The left hand of a host robot lies palm up under a serving tray and should look as if it holds it. From the wrist, the datum, a square aluminium tube runs back level into the forearm, 25.4 mm outside and 19.4 mm inside. The forearm's cover ends at the wrist, 50 mm wide and 46 mm high. The tray's underside is 34 mm above the tube's axis. Two M4 screws come down through tray, cover and the tube's top wall, 20 and 97 mm behind the wrist, and need a hold inside the tube. If somebody leans on the tray's rim, up to 372 N may come down on the fingertips. It is white, is seen from close by and gets wiped clean. One robot has one left hand, so 20 a year.

Rounded fingers at 20 a year call for printing, and nylon powder needs no supports under them. The hand is then one piece of PA12, filled and painted, and a metal bar fixes it.

The bar, of aluminium 6061-T6, goes 107 mm back into the tube. It is 19.05 mm square, 0.35 mm under the bore, and its top lies against the tube's upper wall. It is tapped M4 there for both tray screws, so the same two screws hold tray, cover and hand.

The palm grows from 42 mm wide at the wrist, inside the cover's outline, to 70 mm at the knuckles. Four fingers of 16 mm, 17 mm apart, curl upward until their tips touch the tray. They differ in length, from 48 to 58 mm, as real ones do. A printed spigot in the bar's place would be too weak for somebody who leans on the tray: 372 N about 111 mm out bends it at the wrist with 41 N m, or 37 MPa if it is 18.8 mm square. At the first screw's insert 34 N m are left, which make 38 MPa in what the hole leaves of the section, and about twice that at the hole's edge, while printed PA12 breaks at about 48 MPa. The aluminium bar runs on 50 mm into a pocket in the palm, where it is milled down from above to 12 mm high, as the palm gets thinner toward the knuckles. The 41 N m make 90 MPa in it at the wrist, and less than twice that in the step's 1 mm radius, against a yield point of about 240 MPa. Epoxy fills the pocket's 0.3 mm of play, so that its walls carry the load, and an M4 x 12 button-head screw from below keeps the bar in. The screw's recess is filled before painting. The bar's end presses on the pocket's roof with up to 84 N per millimetre of length, which bends the 6 mm of nylon there with about 23 MPa, half of what breaks it. The hand still has to be tested with 372 N on its fingertips. The bar is a part of its own, sawn 157 mm long from square stock. The holes for the tray screws are tapped 8 mm deep, the one for the screw from below goes right through, 25 mm ahead of the wrist, and the step's radius ends at the wrist, clear of the palm. The program below builds the hand alone, with the bar's pocket. The right hand needs the same bar and pocket, which is asked of its designer. The thumb points outboard, as it does on a left hand with its palm up.

CAD program (CadQuery, mm):

```python
"""Left hand, with a pocket for the bar that holds it in the forearm's tube."""

import cadquery as cq

SEAM = 0.3
ARM_D = 68
SPAR = 25.4
SPAR_WALL = 3
HAND_BAR, TONGUE_L, TONGUE_H, TONGUE_SCREW = 19.05, 50, 12, [(0, -25)]  # the bar's tongue lies in the palm
BAR_BOTTOM = SPAR / 2 - SPAR_WALL - HAND_BAR  # its top lies against the tube's upper wall
PALM = [(0, 42, 38, 2), (15, 46, 34, 0), (38, 63, 28, -3), (60, 70, 21, -3)]  # along, width, thickness, height
FINGERS = [(-25.5, 48), (-8.5, 55), (8.5, 58), (25.5, 54)]  # across, reach
THUMB = [(18, -24, -2), (39, -44, 3), (44, -69, 14)]


def bores(d, z0, z1, points):
    """Round cutters from z0 up to z1."""
    return cq.Workplane("XY", origin=(0, 0, z0)).pushPoints(points).circle(d / 2).extrude(z1 - z0)


def digit(joints, r):
    """A finger through its joints."""
    part = cq.Workplane("XY").pushPoints(joints).sphere(r)
    for a, b in zip(joints, joints[1:]):
        along = cq.Vector(*b) - cq.Vector(*a)
        bone = cq.Workplane(cq.Plane(origin=a, normal=along)).circle(r - 0.5).extrude(along.Length)
        part = part.union(bone)
    return part


def make_left_hand():
    r = 8
    knuckle, low = -PALM[-1][0] + 3, PALM[-1][3]
    sections = []
    for along, w, t, z in PALM:
        outline = cq.Workplane("XZ", origin=(0, -along, z)).rect(w, t).val()
        sections.append(outline.fillet2D(0.42 * t, outline.Vertices()))
    part = cq.Workplane(obj=cq.Solid.makeLoft(sections))
    for x, reach in FINGERS:
        part = part.union(
            digit([(x, knuckle, low), (x, knuckle - 0.55 * reach, low + 10), (x, knuckle - reach, ARM_D / 2 - r)], r)
        )
    part = part.union(digit(THUMB, r + 1))
    # the bar's pocket, and the way in for its screw
    pocket = cq.Workplane("XY", origin=(0, 0, BAR_BOTTOM)).box(
        HAND_BAR + 2 * SEAM, 2 * (TONGUE_L + SEAM), TONGUE_H + SEAM, centered=(True, True, False)
    )
    return (
        part.cut(pocket)
        .cut(bores(4.5, -ARM_D / 2, 0, TONGUE_SCREW))
        .cut(bores(8, -ARM_D / 2, BAR_BOTTOM - 4, TONGUE_SCREW))
    )


result = make_left_hand()
```
